A small outdoor vehicle needs a floor in the bay ahead of its battery. Customers stand an electronics box on it, 250 x 120 mm and up to 5 kg. Mud and water must fall through.

The floor rests on two cross ledges of equal height, whose facing edges are 98 mm apart. Four M6 rods rise through the ledges and clamp the floor. They form a rectangle 310 mm across the vehicle and 125 mm along it, with the front pair 14 mm ahead of the front ledge's rear edge. The frame's rails leave 380 mm of width, and the battery stands 14 mm behind the rear rods. We build 200 vehicles a year, and the floor should add little weight.

For a 5 kg box, a flat aluminium plate is light and needs no paint. I use 4 mm 5052-H32, cut by laser with its edges brushed.

The plate is 142 x 372 mm, which leaves 4 mm to each rail and 5 mm to the battery. Holes of 6.6 mm pass the M6 rods.

Six slots of 284 x 9 mm run across the vehicle at a pitch of 19 mm, so the bars between them are 10 mm wide. They stop short of the rods and leave solid borders, which lie on the ledges and take the clamping.

Five bars lie over the open gap. If they share 50 N, each carries 10 N over 284 mm: 0.36 N m on a modulus of 27 mm³, or 13 MPa. Even with free ends they sag less than 1 mm. The floor is meant for a box and not for a person's foot.

CAD program (OpenSCAD, mm):

```openscad
// Slatted floor. x runs rearward, and the front ledge's rear edge is at x = 162;
// y = 0 is midway between the rails, and the underside lies on z = 0.

$fn = 96;

LEFT = -1;
RIGHT = 1;
SIDES = [LEFT, RIGHT];
FLOOR_X = [140, 282];
FLOOR_W = 372;
FLOOR_T = 4;
FLOOR_SLOTS = 6;
FLOOR_SLOT_PITCH = 19;
FLOOR_SLOT = [284, 9];  // overall length, width
ROD_X = [148, 273];
ROD_Y = 155;

middle = (FLOOR_X[0] + FLOOR_X[1]) / 2;

module rod_holes(x) {
    for (side = SIDES)
        translate([x, side * ROD_Y])
            circle(r = 3.3);
}

module slot(length, width) {
    hull()
        for (side = SIDES)
            translate([0, side * (length - width) / 2])
                circle(d = width);
}

module floor_plate() {
    linear_extrude(height = FLOOR_T)
        difference() {
            translate([middle, 0])
                offset(r = 3)
                    square([FLOOR_X[1] - FLOOR_X[0] - 2 * 3, FLOOR_W - 2 * 3], center = true);

            for (i = [0 : FLOOR_SLOTS - 1])
                translate([middle + (i - (FLOOR_SLOTS - 1) / 2) * FLOOR_SLOT_PITCH, 0])
                    slot(FLOOR_SLOT[0], FLOOR_SLOT[1]);

            for (x = ROD_X)
                rod_holes(x);
        }
}

floor_plate();
```
